About 6 kg of electronics in a transport robot should be built and tested on the bench, then lowered in as one unit. Positions are x from the centre line and y ahead of the axle, in mm. The way in is a window 436 wide, from y −64 to 216. The unit lands on four M6 spacers at (±140, −45) and (±130, 198), over moving motors, and is screwed down from above.

It carries these, all fixed from above:
- a terminal rail, M4 at x −120, 0 and 120, y 8
- two servo drives, M4 at x ±185, y 65 and 195
- a computer, M4 at x −139 and −5, y 86 and 166
- a router, M4 at x 17 and 127, y 176
- a circuit board on four M3 standoffs at x 17 and 147, y 67 and 141

The drives need help to shed heat. 200 a year.

One flat sheet with two bends does this. I choose 2 mm aluminium: it is light to lower by hand, spreads the drives' heat and needs no paint under the covers.

The tray is 430 × 272 mm, which clears the window by 3 mm at the sides and 4 mm at the ends. Flat sheet would sag and drum between spacers 280 mm apart, so the front and rear edges are turned up 14 mm along the full width. They point upward to stay away from the motors. The short sides stay flat.

Loose nuts underneath would be out of reach once the tray is in. All thirteen M4 points therefore get 5.4 mm holes for pressed-in nuts, and the board's four get 4.2 mm holes for pressed-in standoffs. The spacer holes are 6.6 mm, which lets the tray find all four threads.

The model, in CadQuery:

```python
"""Electronics tray."""

import cadquery as cq

TRAY_T = 2
TRAY_X = 215
TRAY_Y = (-60, 212)
TRAY_LIP = 14
TRAY_SPACERS = [(-140, -45), (140, -45), (-130, 198), (130, 198)]
DIN_Y = 8
DIN_SCREWS = (-120, 0, 120)
DRIVE_X = 185
DRIVE_Y = 130
DRIVE_HOLES = 130
COMPUTER_AT = (-72, 126)
COMPUTER_HOLES = (134, 80)
ROUTER_AT = (72, 176)
ROUTER_HOLES = 110
BOARD_AT = (82, 104)
BOARD_HOLES = (130, 74)
CLEAR = {3: 3.4, 4: 4.5, 5: 5.5, 6: 6.6, 8: 9}
CLINCH = {4: (5.4, 7.9), 5: (6.4, 8.7)}


def grid(du, dv, at=(0, 0)):
    return [(at[0] + a * du / 2, at[1] + b * dv / 2) for a in ((-1, 1) if du else (0,)) for b in ((-1, 1) if dv else (0,))]


def block(y0, y1, z0, r):
    """A block as long as the tray, from z0 up to the lip, with its two lower long edges rounded."""
    return (
        cq.Workplane("XY", origin=(0, y0, z0))
        .box(2 * TRAY_X, y1 - y0, TRAY_LIP - z0, centered=(True, False, False))
        .edges("|X and <Z")
        .fillet(r)
    )


SIDES = (-1, 1)
UNIT_SCREWS = [p for s in SIDES for p in grid(0, DRIVE_HOLES, (s * DRIVE_X, DRIVE_Y))] + grid(*COMPUTER_HOLES, COMPUTER_AT) + grid(ROUTER_HOLES, 0, ROUTER_AT)
TRAY_NUTS = UNIT_SCREWS + [(x, DIN_Y) for x in DIN_SCREWS]

result = (
    block(TRAY_Y[0], TRAY_Y[1], 0, 2 * TRAY_T)
    .cut(block(TRAY_Y[0] + TRAY_T, TRAY_Y[1] - TRAY_T, TRAY_T, TRAY_T))
    .copyWorkplane(cq.Workplane("XY", origin=(0, 0, TRAY_T)))
    .pushPoints(TRAY_SPACERS)
    .hole(CLEAR[6])
    .pushPoints(TRAY_NUTS)
    .hole(CLINCH[4][0])
    .pushPoints(grid(*BOARD_HOLES, BOARD_AT))
    .hole(4.2)
)
```
